One arm of a robot's U-bracket is driven; this horn supports the other and turns freely. Distances are outward from the servo's face.
- It runs on a fixed glass-filled nylon post, 5 mm across at the root, narrowing by half a degree a side and ending at 5.6. An 8 mm thrust land lies at 0.3, and a 0.3 mm chamfer fills the corner between land and post.
- A screw with a 6.6 mm washer head closes the post's end.
- The bracket arm lies at 4.7. It has a 10 mm centre hole and holes for 2 mm thread-forming screws at 45 degree steps on a 15 mm circle.
- A hand may push it sideways with 100 N. Turning is slow, up to about 60 rpm, with no service.
- Nothing may reach beyond 10.25 mm from the axis, the side of the servo.
- 50,000 are needed each year.

Acetal slides well on nylon and turning is slow, so the horn can run straight on the post without a bush. The post's glass fibres are abrasive, though: where its moulded skin wears through, they scour the softer acetal and the play grows. How fast it grows must still be tried on a loaded horn. The push gives only 100 / (5 x 5) = 4 MPa on the bore on average. Injection moulding forms disc, hub and bore at once.

The bore is 5.3 mm at the inner end and tapers with the post, which keeps 0.3 mm of play along its length. It is 5 mm long between land and screw head, with 0.15 mm free at each end, so tightening the screw cannot clamp the horn.

The disc is 19.6 mm across and 2.3 mm thick, inside the servo's sides. Eight lobes carry the eight 1.6 mm screw holes, and the material between them is scalloped away. A 9.6 mm ring centres the bracket's hole and surrounds the washer head. A 9.3 mm hub reaches down to the land.

The model, in CadQuery:

```python
"""Idler horn. z = 0 is the disc's outer face, 4.7 mm from the servo's face, and z runs outward.

IDLER_FACE is negative because it is counted along the servo's own axis, which runs the other way.
"""

import cadquery as cq

DRAFT = 0.5
POST_D = 5
POST_L = 5.6
LAND_H = 0.3
HORN_D, HORN_T, LOBES = 19.6, 2.3, 8
SCALLOP_R, VALLEY_D, LOBE_R = 3.4, 17, 0.8
HORN_PCD, HORN_HOLE = 15, 1.6
RING_D, RING_BORE, RING_H = 9.6, 7.8, 1.1
HUB_D = 9.3
IDLER_FACE = -4.7
END_PLAY = 0.15
IDLER_PLAY = 0.3
IDLER_SEAT = POST_L + IDLER_FACE - END_PLAY
AXIS = [(0, 0)]


def round_feature(spots, d, start, end, angle=DRAFT):
    """Pillars or holes, d across at the height start and narrowing toward end."""
    return (
        cq.Workplane("XY", origin=(0, 0, start))
        .pushPoints(spots)
        .circle(d / 2)
        .extrude(end - start, taper=angle)
    )


def lead_in(spots, d, z, way, size=0.3):
    """A chamfer on the mouth of holes that go in from the height z, upward (1) or downward (-1)."""
    return round_feature(spots, d + 2 * size, z, z + way * (size + 0.1), 45)


def horn_disc(hub_l, seat):
    """The lobed disc with its bracket holes, the ring round the screw, and the hub."""
    plan = (
        cq.Sketch()
        .circle(HORN_D / 2)
        .parray(VALLEY_D / 2 + SCALLOP_R, 0, 360, LOBES)
        .circle(SCALLOP_R, mode="s")
        .reset()
        .vertices()
        .fillet(LOBE_R)
    )
    disc = (
        cq.Workplane("XY")
        .transformed(rotate=(0, 0, 180 / LOBES))
        .placeSketch(plan)
        .extrude(-HORN_T, taper=DRAFT)
    )
    holes = (
        cq.Workplane("XY", origin=(0, 0, -HORN_T))
        .polarArray(HORN_PCD / 2, 0, 360, LOBES)
        .circle(HORN_HOLE / 2)
        .extrude(HORN_T, taper=DRAFT)
    )
    return (
        disc.cut(holes)
        .union(round_feature(AXIS, RING_D, 0, RING_H, angle=2))
        .cut(round_feature(AXIS, RING_BORE, RING_H, seat, angle=2))
        .union(round_feature(AXIS, HUB_D, -HORN_T, -hub_l, angle=1))
    )


hub_l = -IDLER_FACE - LAND_H - END_PLAY
horn = horn_disc(hub_l, IDLER_SEAT)
# Running bore
horn = horn.cut(round_feature(AXIS, POST_D + IDLER_PLAY, -hub_l, RING_H))
horn = horn.cut(lead_in(AXIS, POST_D + IDLER_PLAY, -hub_l, 1))

result = horn
```
